- Under a drone's nose, this piece carries four rubber dampers, from which a stabilised camera hangs.
- Datum: the camera's vertical pan axis.
- Above: four hexagon spacers with M3 threads at (±39, ±30) hold the piece to the airframe.
- Dampers: at (±25, ±28). Each has a neck of 7 mm diameter and a groove that grips 2 mm of thickness.
- The pan motor, 40 mm in diameter, hangs down through the middle. A lug that turns with it sweeps a circle of 27.8 mm radius. All of this shifts a little as the dampers give.
- A turning arm passes 7 mm below the underside.
- Load: 0.65 kg at 2.5 g, 16 N.
- 25 a year, for outdoor use.

The dampers' grooves settle the thickness at 2 mm, and everything else lies in one plane. So it is a laser-cut plate of 6061-T6, tumbled to take the edge off where rubber sits, then painted.

The centre opening is 62 mm. Its 31 mm radius leaves 3.2 mm round the lug's sweep for the dampers' movement. It cannot grow much, because only 3 mm of metal remains between it and each 7 mm damper hole.

The outline is 92 × 74 mm with 7 mm corners. That keeps more than 5 mm of metal outside every hole. The spacers' holes are 3.4 mm and lie just outboard of the dampers, 14 mm from centre to centre. The 16 N therefore travels a short way from damper to spacer and hardly bends the plate. Low button heads fit in the 7 mm above the turning arm.

CAD program (CadQuery, mm):

```python
"""Cradle plate."""

import cadquery as cq

SIDES = (-1, 1)
CLEAR = {2.2: 2.5, 2.5: 2.9, 2.9: 3.2, 3: 3.4, 4: 4.5}


def corners(x, y):
    return [(i * x, j * y) for i in SIDES for j in SIDES]


PLATE_T = 2
CAGE_POSTS = corners(39, 30)
DAMPERS = corners(25, 28)
DAMPER_NECK = 7
CRADLE_BORE = 62

plate = (
    cq.Workplane("XY")
    .box(92, 74, PLATE_T, centered=(True, True, False))
    .edges("|Z")
    .fillet(7)
    .faces(">Z")
    .workplane(origin=(0, 0, PLATE_T))
    .hole(CRADLE_BORE)
    .pushPoints(CAGE_POSTS)
    .hole(CLEAR[3])
    .pushPoints(DAMPERS)
    .hole(DAMPER_NECK)
)

result = plate
```
